Please design the conductor that melts in a 4 A, 500 V AC fuse. It lies in quartz sand inside a 5.5 mm bore.

At each end it passes a window, 2.2 x 2.8 mm, in a tinned copper floor. One window edge is straight for 1.2 mm, lies 0.5 mm off the bore's axis and is rounded by 0.1 mm. The floors' outer faces are 36.8 mm apart. Beyond the edge there is 1.5 mm of flat to join to, with 0.3 mm of height. The conductor is drawn through both windows from one end, then fixed at both.

A 6 mg tin bead, 1.2 mm across, will sit at mid-length to open it on overload.

It must carry 6 A for an hour, open within an hour at 8.4 A, lose under 1 W at 4 A and melt at 6 to 90 A²s. Allow about 100 V for each arc in series. Yearly need: one million.

At 100 V an arc, 500 V needs five arcs, so the ribbon has five necks in series at 6 mm pitch. Copper does the job at far less cost than silver.

The ribbon is 0.05 x 1 mm. Each neck is 0.25 mm wide, a section of 0.0125 mm². With copper's constant of about 10⁵ A²s/mm⁴ it melts at about 16 A²s. The notches are 4.8 mm long with round ends. Resistance is about 35 mΩ, or 0.56 W cold at 4 A. The middle neck falls at mid-length, under the tin.

A ribbon of finished width is notched from reel to reel and needs no slitting. The tails stay straight until the ribbon has been threaded. Then they fold over the window edges at 0.1 mm inside radius and lie about 1.3 mm along the flats for soldering.

A neck breaks at about 2.7 N. So a vee, 2 mm long and 0.5 mm high, sits between the outer necks and each tail. The two give about 0.45 mm of slack for folding and heat.

The model, in FreeCAD:

```python
"""Element. The origin is at mid-length, in the middle of the band; the bore's axis lies at x = -0.475."""

import math

import FreeCAD as App
import Part
from FreeCAD import Vector

LENGTH = 38
SHEET = 0.3
DISH_H = 0.3
FOIL = 0.05
BAND_W = 1
NECKS = 5  # one arc for each 100 V
NECK_W = 0.25
NECK_L = 4.8
NECK_PITCH = 6
BEND_R = 0.1
TAIL_L = 1.4
VEE_Z = 16.3  # a vee near each end gives way to folding and to heat, so that the necks aren't pulled
VEE_W = 2
VEE_H = 0.5
KNEE_Z = LENGTH / 2 - SHEET - DISH_H + FOIL / 2


def element_path(folded):
    """The corners of the band's middle line. Its tails are straight until it has been drawn through the tube."""
    tail = [(0, KNEE_Z), (TAIL_L, KNEE_Z)] if folded else [(0, KNEE_Z + TAIL_L)]
    half = [(0, VEE_Z - VEE_W / 2), (-VEE_H, VEE_Z), (0, VEE_Z + VEE_W / 2), *tail]
    return [Vector(x, 0, -z) for x, z in reversed(half)] + [Vector(x, 0, z) for x, z in half]


def band_side(corners, offset):
    """The edges of one side of the band, at an offset from its middle line, with rounded bends."""
    radius = BEND_R + FOIL / 2

    def beside(point, along):
        return point + along.cross(Vector(0, 1, 0)).normalize() * offset

    edges = []
    start = beside(corners[0], corners[1] - corners[0])
    for before, corner, after in zip(corners, corners[1:], corners[2:]):
        d0 = (corner - before).normalize()
        d1 = (after - corner).normalize()
        half_turn = d0.getAngle(d1) / 2
        setback = radius * math.tan(half_turn)
        inward = (d1 - d0).normalize()
        bend_start = beside(corner - d0 * setback, d0)
        bend_mid = beside(corner + inward * (radius / math.cos(half_turn) - radius), d0 + d1)
        bend_end = beside(corner + d1 * setback, d1)
        edges.append(Part.makeLine(start, bend_start))
        edges.append(Part.Arc(bend_start, bend_mid, bend_end).toShape())
        start = bend_end
    edges.append(Part.makeLine(start, beside(corners[-1], corners[-1] - corners[-2])))
    return edges


def slot(y, z):
    """A slot along Z that cuts through the foil."""
    r = (BAND_W - NECK_W) / 2
    h = NECK_L / 2 - r
    x = -FOIL
    a, b = Vector(x, y - r, z - h), Vector(x, y - r, z + h)
    c, d = Vector(x, y + r, z + h), Vector(x, y + r, z - h)
    outline = Part.Wire([
        Part.makeLine(a, b),
        Part.Arc(b, Vector(x, y, z + h + r), c).toShape(),
        Part.makeLine(c, d),
        Part.Arc(d, Vector(x, y, z - h - r), a).toShape(),
    ])
    return Part.Face(outline).extrude(Vector(2 * FOIL, 0, 0))


folded = True

corners = element_path(folded)
left = band_side(corners, FOIL / 2)
right = band_side(corners, -FOIL / 2)
first_end = Part.makeLine(right[0].Vertexes[0].Point, left[0].Vertexes[0].Point)
last_end = Part.makeLine(left[-1].Vertexes[-1].Point, right[-1].Vertexes[-1].Point)
profile = Part.Face(Part.Wire([*left, last_end, *reversed(right), first_end]))
profile.translate(Vector(0, -BAND_W / 2, 0))
band = profile.extrude(Vector(0, BAND_W, 0))

slots = [
    slot(y, (i - (NECKS - 1) / 2) * NECK_PITCH)
    for i in range(NECKS)
    for y in (-BAND_W / 2, BAND_W / 2)
]
element = band.cut(slots)

result = element
Part.show(result)
```
